Design the upper plate of a desk-top Stirling engine: it closes the air chamber, sheds heat to the room, carries everything above it and is in full view. With the origin at its centre, it takes a 4.03 mm guide tube at (0, 0), a 12.9 mm cylinder spigot at (16.5, 0), and four round pegs of 2.2 mm, 0.5 mm long, under two 304 stainless brackets at x = -7.9 and 25.9, y = ±8. Six M1.6 screws on an 84.5 mm circle, from 30° in 60° steps, tie it to a lower plate 89 mm across. All but the screws must end up airtight at 0.2 bar, and a displacer passes 1.2 mm below, so nothing may hang down. Yearly need: 30,000.

The brackets settle the material. They are 304 stainless, and if the plate is too, the pegs can be welded to it from below, which fixes the brackets and seals their holes in one go. At 1 mm thick, the 0.5 mm pegs leave 0.5 mm of hole for the weld, so it stays above the underside.

The disc is 89 mm, like the lower plate. Holes are 4.1 mm for the guide tube and 13 mm for the spigot, both with a little room for adhesive, 2.25 mm for the pegs, which locate the brackets, and 1.8 mm for the screws.

All holes are pierced in one stroke, because the places of shaft, guide and cylinder depend on each other. Then the disc is blanked, deburred and polished to a mirror, since it is the face people see. The tie holes keep 1.35 mm to the edge.

The part in FreeCAD (millimetres):

```python
"""Cold plate."""

from math import cos, radians, sin
import FreeCAD as App
import Part
from FreeCAD import Vector

PLATE_D = 89
COLD_T = 1
TIES, TIE_CIRCLE, TIE_START = 6, 84.5, 30
TIE_HOLE = 1.8
GLAND_D = 4
CYLINDER_X = 16.5
SPIGOT_D = 13
LEFT_REACH, RIGHT_REACH = 13.5, 15          # from a crank's middle to its bracket's outer face
PEG_IN, PEG_PITCH, PEG_D = 5.6, 16, 2.2     # two half-sheared pegs a foot, which leave round marks on top
PEG_PLAY = 0.05
GLUE_GAP = 0.1
LEFT_X, RIGHT_X = -LEFT_REACH, CYLINDER_X + RIGHT_REACH


def polar(r, angle):
    return r * cos(radians(angle)), r * sin(radians(angle))


TIE_PLACES = [polar(TIE_CIRCLE / 2, TIE_START + 360 / TIES * i) for i in range(TIES)]
PEG_PLACES = [(x, side * PEG_PITCH / 2) for x in (LEFT_X + PEG_IN, RIGHT_X - PEG_IN) for side in (-1, 1)]
COLD_PLATE_HOLES = [(GLAND_D + GLUE_GAP, (0, 0)), (SPIGOT_D, (CYLINDER_X, 0)),
                    *[(TIE_HOLE, at) for at in TIE_PLACES], *[(PEG_D + PEG_PLAY, at) for at in PEG_PLACES]]

plate = Part.makeCylinder(PLATE_D / 2, COLD_T)
for d, at in COLD_PLATE_HOLES:
    plate = plate.cut(Part.makeCylinder(d / 2, COLD_T, Vector(*at, 0)))

result = plate
Part.show(result)
```
